A server slide's middle member must stay drawn out while the server is fed in, then free itself as the inner member returns. The part that does this lies on the middle member's 1.2 mm web and turns on a 4 mm pivot, the origin here (x rearward, z up, depth from the web's near face). Fully out, the fixed member's bridge has its front edge at x 23, z −11.0 to −3.6, 1.4 to 2.6 mm deep; its feet end at z −1.8. A web window behind the pivot gives access. The inner member's flange runs along z −15.5 when present. A spring presses down near x 23, z −2.3. A ball cage, 0.2 to 0.5 mm above the web, should never creep behind x −34 when home. A finger must also be able to free the part. A shove can reach 200 N; 3.4 mm is free above the web. 100,000 a year.

The part needs a flat lever with one tooth through the web, so it is a 1.5 mm DC01 stamping with the tooth bent down at a 0.9 mm inside radius. Soft steel takes that bend; case hardening afterwards protects the tooth and cam.

The tooth reaches 2.5 mm deep and so overlaps the bridge by 1.1 mm. Its end is at x 22, which leaves 1 mm to drop in. The dropped tooth stands about 10° aslant, so the bridge meets the upper edge of its 1.5 mm end, not the whole face. At 200 N that edge beds into the bridge's S355 until the pressure falls to about three times the yield strength, 1,065 MPa: a strip of 1.1 × 0.17 mm, some 0.03 mm deep, which does the lock no harm. The bridge pushes below the pivot, so load turns the tooth further in.

A cam reaches down to z −15.5. While the inner member's flange is there, it holds the tooth above the bridge's feet; when the flange leaves, the spring swings the tooth down. In front of the pivot a long heel ends at x −34, where it stops a creeping cage. A 6.5 mm hole in the heel is too small for a fingertip to enter, but its rim gives the pad a hold to push the heel down and so lift the tooth.

CAD program (CadQuery, mm):

```python
"""Pawl. Its catch reaches through the web to the outer member's bridge; the inner member pushes its cam aside; its heel puts the inner cage back in step."""

from math import cos, radians, sin
import cadquery as cq

THICK = 1.5
SHEET = 1.2

SLIDE_HEIGHT = 38.8
BALL = 2.5
WRAP = 30
RACE = BALL / 2 + 0.03
HOLLOW = 1.3
COS = cos(radians(WRAP))
OUTER_BALL_Z = SLIDE_HEIGHT / 2 - SHEET - RACE
INNER_BALL_Z = OUTER_BALL_Z - (2 * RACE + SHEET) * COS
PAWL_Z = 4.3
PAWL_HEEL, PAWL_NECK, PAWL_TIP, PAWL_EDGE, PAWL_BOSS, PAWL_BEND, PAWL_GRIP, PAWL_GRIP_AT = -34, 6, 22, -2.3, 4.3, 0.9, 6.5, (-28, -8.3)
PAWL_CAM = RACE + SHEET - INNER_BALL_Z - PAWL_Z  # it lies on the inner member's flange
PAWL_OUTLINE = [(PAWL_BOSS, PAWL_EDGE, 0.6), (PAWL_BOSS, PAWL_BOSS, 3), (-PAWL_BOSS, PAWL_BOSS, 8), (PAWL_HEEL, -3, 3), (PAWL_HEEL, -14, 4), (-22, -14, 4),
                (-13, -7, 4), (2, -7, 4), (16.5, PAWL_CAM, 2), (19.5, PAWL_CAM, 1), (27, PAWL_EDGE, 0.8)]
SHOULDER = 4
PIVOT_PLAY = 0.15
SHOULDER_HOLE = SHOULDER + PIVOT_PLAY
THROUGH = 30


def outline(corners):
    """A polygon from (x, y, corner radius)."""
    points = [c[:2] for c in corners]
    sketch = cq.Sketch().polygon(points + points[:1])
    for x, y, r in corners:
        sketch = sketch.vertices(cq.selectors.NearestToPointSelector((x, y, 0))).fillet(r).reset()
    return sketch


def pierce(body, d, places):
    """Punches round holes through the piece in a side view."""
    return body.cut(cq.Workplane("XZ").pushPoints(places).circle(d / 2).extrude(THROUGH, both=True))


# the catch, bent out of the sheet
outer = PAWL_BEND + THICK
bend_mid = sin(radians(45))
catch = (
    cq.Workplane("ZY", origin=(PAWL_TIP, 0, 0))
    .moveTo(PAWL_EDGE, 0)
    .lineTo(PAWL_EDGE, THICK)
    .threePointArc((PAWL_EDGE + outer * bend_mid, -PAWL_BEND + outer * bend_mid), (PAWL_EDGE + outer, -PAWL_BEND))
    .lineTo(PAWL_EDGE + outer, -SHEET - HOLLOW)
    .lineTo(PAWL_EDGE + PAWL_BEND, -SHEET - HOLLOW)
    .lineTo(PAWL_EDGE + PAWL_BEND, -PAWL_BEND)
    .threePointArc((PAWL_EDGE + PAWL_BEND * bend_mid, -PAWL_BEND + PAWL_BEND * bend_mid), (PAWL_EDGE, 0))
    .close()
    .extrude(PAWL_TIP - PAWL_NECK)
)

pawl = cq.Workplane("XZ").placeSketch(outline(PAWL_OUTLINE)).extrude(-THICK).union(catch)
pawl = pierce(pawl, SHOULDER_HOLE, [(0, 0)])
pawl = pierce(pawl, PAWL_GRIP, [PAWL_GRIP_AT])

result = pawl
```
